A turntable inside a cat toy aims a sliding feather at one of six ports. This part is its base. Heights are from the ground; x is the feather's way out, from the upright axis.
- Pivot: 10 mm across, up to 34.4 mm; support ring of 20 mm radius, top at 32.8 mm.
- Drum: wall at 66.5 mm radius.
- Slider: travels ±30 mm. Its keel is 13 mm wide, underside 34.65 mm, from x = -15 to 37.5 mm in mid-travel. A crossbar, 10 x 75 mm, has its underside at 36.8 mm.
- Feather: must be kept gathered to 27 mm wide while drawn in, its tip at x = 66 mm.
- Cover ring: rests at 45.7 mm, with a tongue over the drawn-in feather that reaches out to 65.8 mm; screws at x = 0, y = ±44 mm; 2.15 mm dowel holes at (41.5, 19) and (-41.5, -19).
- Torque: 60 mN m at most.
- 100,000 a year.

Everything the slider needs stands up from one disc, so a single ABS moulding with a straight pull will do. The disc is 49 mm in radius and 1.8 mm thick, with a 10.3 mm bore for the pivot.

Two ribs, 13.3 mm apart and 74 mm long, guide the keel. At full reach 22 mm of keel is still between them. Two more rails, 36.6 mm out on either side, lie 0.1 mm under the ends of the crossbar and stop it rocking.

In front the disc gives way to a sheath, 27 mm wide inside and open at the top, where the cover ring's tongue closes it. It runs out to 65.8 mm, just short of the drum's wall, so the plumes can't spread and catch as the turret turns. Its floor is only 1 mm thick, to leave the plumes more height.

Four pillars and two screw bosses carry the cover ring. Two opposite pillars end in 2 mm dowels that locate it.

The model, in CadQuery:

```python
"""Turret. A disc with the slider's groove, two rails under the yoke, the floor and walls of the sheath, and pillars for the retainer."""

import math
import cadquery as cq

SEAM_Z = 39
PORT_H = 13
RIB = 1.5
DRAFT = 0.75
LEAD = 0.3
PLAY, GAP = 0.2, 0.3  # from the dowels' tips to the cover ring's top, and the play under the disc, on the pivot and across the keel
PILOT_D = 1.8
BOSS_D = 4.8
PIVOT_D = 10
DOWEL_D = 2
FLOOR_Z = SEAM_Z - PORT_H / 2
CRANK_R = 30
TURRET_R, TURRET_T, GUIDE_H, GUIDE_L, RAIL_Y = 49, 1.8, 2.1, 74, 36.6
TURRET_SCREW_Y, PILLAR_X, PILLAR_Y = 44, 41.5, 19
SHEATH_X, SHEATH_R, SHEATH_W, SHEATH_FLOOR = 37, 65.8, 27, 1
KEEL_W = 13
RETAINER_Z = 45.7
RETAINER_T = 2
TURRET_Z = FLOOR_Z + GAP
TURRET_TOP = TURRET_Z + TURRET_T
RETAINER_TOP = RETAINER_Z + RETAINER_T
PILLARS = [(x, y) for x in (PILLAR_X, -PILLAR_X) for y in (PILLAR_Y, -PILLAR_Y)]
TURRET_SCREWS = [(0, side * TURRET_SCREW_Y) for side in (1, -1)]


def slant(height):
    return abs(height) * math.tan(math.radians(DRAFT))


def turned(*points):
    """A solid of revolution about z through (r, z) points."""
    return cq.Workplane("XZ").polyline(points).close().revolve(360, (0, 0, 0), (0, 1, 0))


def boss(d, root, tip, lead=0):
    """A drafted boss or pin, d across at its tip, which may have a lead-in."""
    way = math.copysign(1, tip - root)
    end = [(d / 2, tip - way * lead), (d / 2 - lead, tip)] if lead else [(d / 2, tip)]
    return turned((0, root), (d / 2 + slant(tip - root), root), *end, (0, tip))


def bore(d, mouth, end):
    """A cored hole, d across, with a lead-in at its mouth."""
    way, r = math.copysign(1, end - mouth), d / 2
    return turned((0, mouth), (r + LEAD, mouth), (r, mouth + way * LEAD), (r, end), (0, end))


def pilot(mouth, end):
    """The cored hole for a thread-forming screw, drafted a little."""
    way, r = math.copysign(1, end - mouth), PILOT_D / 2
    return turned((0, mouth), (r + LEAD, mouth), (r, mouth + way * LEAD), (r - 0.75 * slant(end - mouth), end), (0, end))


def ring(inner, outer, root, tip):
    """A drafted round wall, between two radii at its root."""
    lean = slant(tip - root)
    return turned((inner, root), (outer, root), (outer - lean, tip), (inner + lean, tip))


def blocks(length, width, root, tip, points):
    """Drafted ribs, length by width at their root."""
    return (
        cq.Workplane("XY", origin=(0, 0, root))
        .pushPoints(points)
        .rect(length, width)
        .extrude(tip - root, taper=DRAFT)
    )


def placed(tool, points):
    """Copies of a solid at the points."""
    return cq.Workplane("XY").pushPoints(points).eachpoint(lambda loc: tool.val().moved(loc))


# The sheath's floor reaches to the drum's wall, and keeps the plumes gathered while the feather is in.
sheath_floor = (
    cq.Workplane("XY", origin=(0, 0, TURRET_Z))
    .circle(SHEATH_R)
    .extrude(SHEATH_FLOOR)
    .intersect(
        cq.Workplane("XY", origin=(SHEATH_X, 0, TURRET_Z))
        .box(SHEATH_R, SHEATH_W + 2 * RIB, SHEATH_FLOOR, centered=(False, True, False))
    )
)

walls = blocks(
    SHEATH_R - SHEATH_X, RIB, TURRET_Z + SHEATH_FLOOR, RETAINER_Z,
    [((SHEATH_X + SHEATH_R) / 2, side * (SHEATH_W + RIB) / 2) for side in (1, -1)],
).intersect(ring(SHEATH_X - 1, SHEATH_R, TURRET_Z + SHEATH_FLOOR, RETAINER_Z))

turret = (
    cq.Workplane("XY", origin=(0, 0, TURRET_Z))
    .circle(TURRET_R)
    .extrude(TURRET_T)
    .cut(
        cq.Workplane("XY", origin=(SHEATH_X + 1, 0, TURRET_Z))
        .box(TURRET_R, SHEATH_W + RIB, TURRET_T, centered=(False, True, False))
    )
    .union(sheath_floor)
    .union(walls)
    .cut(bore(PIVOT_D + GAP, TURRET_Z, TURRET_TOP))
)
for spacing, length in ((KEEL_W + GAP + RIB, GUIDE_L), (2 * RAIL_Y, 2 * CRANK_R + 2)):
    turret = turret.union(
        blocks(length, RIB, TURRET_TOP, TURRET_TOP + GUIDE_H, [(0, spacing / 2), (0, -spacing / 2)])
    )
turret = (
    turret
    .union(placed(boss(2.8, TURRET_TOP, RETAINER_Z), PILLARS))
    .union(placed(boss(DOWEL_D, RETAINER_Z, RETAINER_TOP - PLAY, lead=LEAD), [PILLARS[0], PILLARS[-1]]))
    .union(placed(boss(BOSS_D, TURRET_TOP, RETAINER_Z), TURRET_SCREWS))
    .cut(placed(pilot(RETAINER_Z, RETAINER_Z - 6), TURRET_SCREWS))
    .cut(placed(boss(2, TURRET_Z, RETAINER_Z - 7.5), TURRET_SCREWS))
)

result = turret
```
